Design the duct between a chiller's condenser coil and its fan. All the air the fan moves, 1,100 m³/h, has to come through the coil from the front.

Datum: the coil's centreline and the rear face of the cabinet's front frame. The fins are 280 mm high and lie 4 to 60 mm behind the frame, between end plates 298 mm apart. The plates' rear flanges, 64 mm behind the frame, offer M4 threads 163 mm to each side, 112 mm above and below centre.

The fan weighs 2.1 kg and is 80 mm deep. It has a 280 mm square flange with M4 holes on a 240 mm square, and a 256 mm mouth. The compressor begins 225 mm behind the frame.

A 7.94 mm pipe rises 155.4 mm right of centre, seen from the rear, 95.5 mm behind the frame, and wants a clip 22 mm below centre. The clip's band is 1.2 mm thick, and its M4 screw sits 12 mm in front of the pipe's middle. Yearly need: 1,500.

The fan's mouth is round, 128 mm in radius, but the coil's corners lie about 200 mm from its axis. With the fan close against the fins, the corners would get little air. So the fan's panel stands 44 mm behind the end plates, and the air can spread. The fan then ends 36 mm short of the compressor, which leaves a way out to the sides.

Top and bottom are long flanges that reach forward over the fins with 0.6 mm to spare. Without them the fan would draw air over and under the coil. They stop 2 mm short of the front frame, so they never hold the coil off it.

Left open, those 2 mm gaps would let in warm air from the cabinet. So would the four corners of the folded sheet, where slots 3.4 mm wide run the 44 mm from the panel to the end plates, then go on beside the plates for 62 mm, 2.4 mm wide. Together they come to about 2,400 mm², 3% of the coil's face, so both are taped at assembly.

Soft foam tape, 3 mm thick and 6 mm wide, goes on the frame where each flange meets it. The flanges squeeze it by 1 mm, and it is too soft to hold the coil off. Each strip is 298 mm long, so that it ends between the end plates and doesn't get under them.

Aluminium foil tape covers each corner from the panel's rear face to the flange's front edge. It laps onto the side wall, then over the end plate's edge. It goes on before the coil enters the cabinet, as the lower corners are out of reach afterwards, and it has to be cut and renewed if the duct comes off the coil.

The side walls end in flanges that screw to the end plates through 5 mm holes. Clinch nuts in the panel take the fan, and one in the right wall takes the pipe's clip, as 1.2 mm sheet won't hold an M4 thread.

It is laser-cut and bent from galvanised sheet. It needs no die at 1,500 a year and no paint inside the cabinet.

The model, in build123d:

```python
"""Shroud. The origin is on the floor under the middle of the cabinet's rear; x points right as seen from the rear, y forward, z up.
The coil's centreline is at x = 0, z = 222, and the rear face of the front frame at y = 561.5."""

from build123d import *

RIGHT, LEFT, FORE, AFT, UP, DOWN = (1, 0, 0), (-1, 0, 0), (0, 1, 0), (0, -1, 0), (0, 0, 1), (0, 0, -1)
BOTH = (1, -1)
CUT = Mode.SUBTRACT
DEPTH = 563
SKIN, FRAME, PLATE, PAN = 1.2, 1.5, 2, 3  # sheet: covers, frames, shelf, base; each is bent at a radius of its thickness
DECK = 73
UNDER = DECK - PAN
SIDE_LO = 53
SIDE_HI = 646
FRAME_HALF = 190.5
TAB_X = 108.5
TAB_SCREW_Z = 637
SHELF_Z = 401
CLINCH_HOLE = 5.4
CLIP = 1.2
BAND = 0.8
SWITCHGEAR_X = 84
HOOD_Y = (160, 378)
HOOD_H = 100
GEAR_Z, HOOD_Z = SHELF_Z + 14, SHELF_Z + 12  # the switchgear stands on a deck, clear of anything spilt on the shelf
GEAR_Y = (HOOD_Y[0] + 2, HOOD_Y[1] - 2)
TIE_HOLE = 4.8
TUBE_PITCH = 28
LEVELS = 10
COIL_Z = 222
COIL_HALF = 149
COIL_DEPTH = 64
COIL_FLANGE = 172
COIL_Y = DEPTH - FRAME - COIL_DEPTH / 2
COIL_BACK, COIL_HEIGHT = COIL_Y - COIL_DEPTH / 2, LEVELS * TUBE_PITCH
LEVEL_Z = [COIL_Z + (LEVELS - 1) * TUBE_PITCH / 2 - k * TUBE_PITCH for k in range(LEVELS)]
LINE = (7.94, 0.7)
HEADER = (22.22, 1.1)
SOCKET = 8
NIPPLE = 40
SHROUD_Y = 452
FAN_D = 250
FAN_HOLES = 240
FAN_FLANGE = 3
LOOP_X = COIL_HALF + SKIN + CLIP + LINE[0] / 2
RISER_Y = 466
HOT_TEE_Z = 170
BYPASS_TOP = 320
BYPASS_Y = 365
HANGER_AT = 60
WATER_Y = 86
GAS_Y = 128
LOW_Z = 162
EVAPORATOR_MOUTH = -110
JOINT = NIPPLE - 2 * SOCKET  # bare tube between two sockets: room for a wet rag, a cutter or a clip
TEE_L = 30
EXPANSION_L = 56
TEE_X = EVAPORATOR_MOUTH + JOINT + TEE_L / 2
EXPANSION_X = TEE_X + JOINT + (TEE_L + EXPANSION_L) / 2
DRIER_X = 170
DRIER_Y = 312
DRIER_Z = LEVEL_Z[-1]
DRIER_D = 44
VALVE_STAND_X, CLIP_REACH = (EXPANSION_X + (EXPANSION_L + JOINT) / 2, 132), 12
STAND_X = 65
FOAM = 5


def at(point, axis=UP, x_dir=None):
    """The place whose z axis is axis."""
    return Location(Plane(point, x_dir=x_dir or (FORE if axis[0] else RIGHT), z_dir=axis))


def holes(places, d):
    """Holes through the sheets that lie under fasteners."""
    with Locations(*[place * Pos(0, 0, -2) for place in places]):
        Cylinder(d / 2, 9, mode=CUT)


def behind(places, depth):
    """The far face of what fasteners pass through, with z away from their heads."""
    return [place * at((0, 0, -depth), DOWN) for place in places]


def bent(axis, points, t, span, radius=None):
    """Sheet folded along a middle line, over a span along the axis."""
    plane = {RIGHT: Plane.YZ, FORE: Plane.XZ, UP: Plane.XY}[axis]
    with BuildPart() as sheet:
        with BuildSketch(Plane(Vector(axis) * min(span), plane.x_dir, plane.z_dir)):
            with BuildLine():
                FilletPolyline(*points, radius=radius or 1.5 * t)
            trace(line_width=t)
        extrude(amount=max(span) - min(span), dir=axis)
    return sheet.part


def mirrored(points):
    return [(-a, b) for a, b in points[::-1]] + points


OTHER_SIDE = Pos(0, DEPTH) * Rot(0, 0, 180)
GRILLE_SCREWS = [at((s * x, 0, z), AFT) for x, z in ((TAB_X, 606.5), (127, 424.5), (176.3, 337.5), (176.3, 110)) for s in BOTH]
TOP_SCREWS = [at((s * TAB_X, 0, TAB_SCREW_Z), AFT) for s in BOTH]
SIDE_TOP_SCREWS = [at((s * 178, y, SIDE_HI)) for y in (14, DEPTH - 14) for s in BOTH]
SIDE_FOOT_SCREWS = [at((s * 198, y, SIDE_LO), DOWN) for s in BOTH for y in (100, DEPTH - 100)]
COIL_SCREWS = [at((s * 163, DEPTH, COIL_Z + k * 4 * TUBE_PITCH), FORE) for s in BOTH for k in BOTH]
SHROUD_SCREWS = [at((s * 163, COIL_BACK - SKIN, COIL_Z + k * 4 * TUBE_PITCH), AFT) for s in BOTH for k in BOTH]
TRIM_SCREWS = [at((x, DEPTH - FRAME, z), AFT) for x in (28, 84) for z in (420, 631)]
FAN_SCREWS = [at((a * FAN_HOLES / 2, SHROUD_Y - FAN_FLANGE, COIL_Z + b * FAN_HOLES / 2), AFT) for a in BOTH for b in BOTH]
CONTACTOR, RELAY, PSU = [Pos(x, y, GEAR_Z) for x, y in ((101, 224), (60, 258), (98, 334))]
HOOD_SCREWS = [Pos(SWITCHGEAR_X, y + s * 10, HOOD_Z + HOOD_H) for y, s in zip(GEAR_Y, BOTH)]
CONTACTOR_SCREWS = [unit * Pos(0, s * reach, 2) for unit, reach in ((CONTACTOR, 36), (RELAY, 30)) for s in BOTH]
BALL_STUDS = [at((s * 180, DEPTH, z), FORE) for s in BOTH for z in (140, 355)]
STAND_Y = WATER_Y + HEADER[0] / 2 + FOAM + BAND - 0.3
CLIP_SCREW, DRIER_SCREW = at((STAND_X, STAND_Y - BAND, LOW_Z - 28), AFT), at((DRIER_X - 32, DRIER_Y + 14, DRIER_Z - DRIER_D / 2), UP, AFT)
BYPASS_WAY = Vector(LOOP_X - TEE_X, BYPASS_Y - GAS_Y).normalized()
HANGER = at(Vector(TEE_X, GAS_Y, BYPASS_TOP) + BYPASS_WAY * HANGER_AT, UP, tuple(BYPASS_WAY))
HANGER_SCREW = at((0, -CLIP_REACH, LINE[0] / 2), DOWN, LEFT)
PIPE_SCREWS = [*[at((x, GAS_Y + CLIP_REACH, LOW_Z - LINE[0] / 2), UP, LEFT) for x in VALVE_STAND_X], at((LOOP_X - LINE[0] / 2, RISER_Y + CLIP_REACH, HOT_TEE_Z + 30), RIGHT, UP),
               HANGER * HANGER_SCREW]
LOOM_SCREWS = [at((x, DEPTH - FRAME - CLIP, z), AFT, way) for x, z, way in ((45, 565, RIGHT), (96, 455, UP))]
FAN = at((0, SHROUD_Y, COIL_Z), AFT)
TIE_MOUNTS = {  # sheet and place; the wires lie along its x
    **{name: ("Shelf-1", at((x, y, SHELF_Z - PLATE), DOWN, way)) for name, x, y, way in (
        ("trunk 1", 92, 448, FORE), ("trunk 2", 100, 315, FORE), ("trunk 3", 112, 190, FORE), ("high 1", 176, 335, FORE), ("low 1", -15, 280, LEFT), ("low 2", -155, 265, LEFT),
        ("cord 1", -95, 242, LEFT), ("cord 2", 0, 242, LEFT))},
    **{name: ("Shelf-1", at((x, y, SHELF_Z), UP, FORE)) for name, x, y in (("branch", 92, 465), ("earth", 62, 470), ("probe 1", -145, 200), ("probe 2", -145, 335), ("probe 3", -145, 470))},
    **{name: ("Front frame-1", at((x, DEPTH - FRAME, z), AFT, way)) for name, x, z, way in (("probe 4", -120, 490, UP), ("probe 5", -110, 595, RIGHT))}}
CLINCHED = {"Base-1": behind(SIDE_FOOT_SCREWS, SKIN + PAN) + behind([DRIER_SCREW], DRIER_SCREW.position.Z - UNDER),  # the nuts that are pressed into each sheet
            "Rear frame-1": behind(GRILLE_SCREWS + TOP_SCREWS + SIDE_TOP_SCREWS[:2], SKIN + FRAME),
            "Front frame-1": behind(SIDE_TOP_SCREWS[2:], SKIN + FRAME) + behind(BALL_STUDS, FRAME) + behind(LOOM_SCREWS, CLIP + FRAME),
            "Trim-1": behind(TRIM_SCREWS, FRAME + SKIN),
            "End plate-1": behind(COIL_SCREWS[:2], FRAME + SKIN) + behind(SHROUD_SCREWS[:2], 2 * SKIN),
            "End plate-2": behind(COIL_SCREWS[2:], FRAME + SKIN) + behind(SHROUD_SCREWS[2:], 2 * SKIN),
            "Switchgear deck-1": behind(CONTACTOR_SCREWS, 2 + FRAME) + behind(HOOD_SCREWS, SKIN + FRAME),
            "Shroud-1": behind(FAN_SCREWS, FAN_FLANGE + SKIN) + behind(PIPE_SCREWS[2:3], CLIP + SKIN),
            **{f"Valve stand-{k}": behind([screw], CLIP + FRAME) for k, screw in enumerate(PIPE_SCREWS[:2], 1)},
            "Header stand-1": behind([CLIP_SCREW], BAND + FRAME),
            "Pipe hanger-1": behind(PIPE_SCREWS[3:], CLIP + FRAME)}
EARTHED = {  # sheet, stud, thickness, the angle of each ring: two at most, and the inlet's alone
    **{name: ("Rear frame-1", at((FRAME_HALF, 22, z), LEFT), FRAME, turns) for name, z, turns in (("inlet", 450, [0]), ("rear high", 560, [15, -45]), ("rear low", 355, [0]))},
    "base": ("Base-1", Pos(150, 160, UNDER), PAN, [-90]),
    **{name: ("Switchgear deck-1", Pos(x, y, GEAR_Z - FRAME), FRAME, turns) for name, x, y, turns in (("feed", 58, 188, [110, 60]), ("supply", 56, 316, [-90]), ("motors", 58, 352, [-115, -65]))},
    "deck wall": ("Switchgear deck-1", at((SWITCHGEAR_X, GEAR_Y[1] - FRAME / 2, 444), FORE), FRAME, [80]),
    **{name: ("Front frame-1", at((56, DEPTH, z), AFT), FRAME, [turn]) for name, z, turn in (("front low", 460, -90), ("front high", 615, 0))},
    "front left": ("Front frame-1", at((-FRAME_HALF, DEPTH - 22, 590), RIGHT), FRAME, [180]),
    "top": ("Top cover-1", at((60, DEPTH, 654), AFT), SKIN, [180]),
    "right": ("Side panel-1", at((185, 100, SIDE_HI), DOWN), SKIN, [-90]), "left": ("Side panel-2", OTHER_SIDE * at((185, 100, SIDE_HI), DOWN), SKIN, [-90])}


def insert_holes(sheet):
    """Holes for a sheet's clinch nuts, earth studs and tie mounts."""
    for place in CLINCHED.get(sheet, []):
        holes([place], CLINCH_HOLE)
    for name, place, t, _ in EARTHED.values():
        if name == sheet:
            holes([place * Pos(0, 0, t)], 4)
    for name, place in TIE_MOUNTS.values():
        if name == sheet:
            holes([place], TIE_HOLE)


# At assembly, foam tape on the front frame closes the 2 mm ahead of the flanges, and foil tape closes the four corners
face, wall, reach, end = SHROUD_Y + SKIN / 2, COIL_HALF + SKIN / 2, COIL_HEIGHT / 2 + SKIN, DEPTH - FRAME - 2
with BuildPart() as shroud:
    add(bent(UP, mirrored([(wall, face), (wall, COIL_BACK - SKIN / 2), (COIL_FLANGE, COIL_BACK - SKIN / 2)]), SKIN, (COIL_Z - reach + 3, COIL_Z + reach - 3)))
    add(bent(RIGHT, [(end, COIL_Z - reach), (face, COIL_Z - reach), (face, COIL_Z + reach), (end, COIL_Z + reach)], SKIN, (3 - wall, wall - 3)))
    holes([FAN], FAN_D + 6)
    holes(SHROUD_SCREWS, 5)
    insert_holes("Shroud-1")

result = shroud.part
```
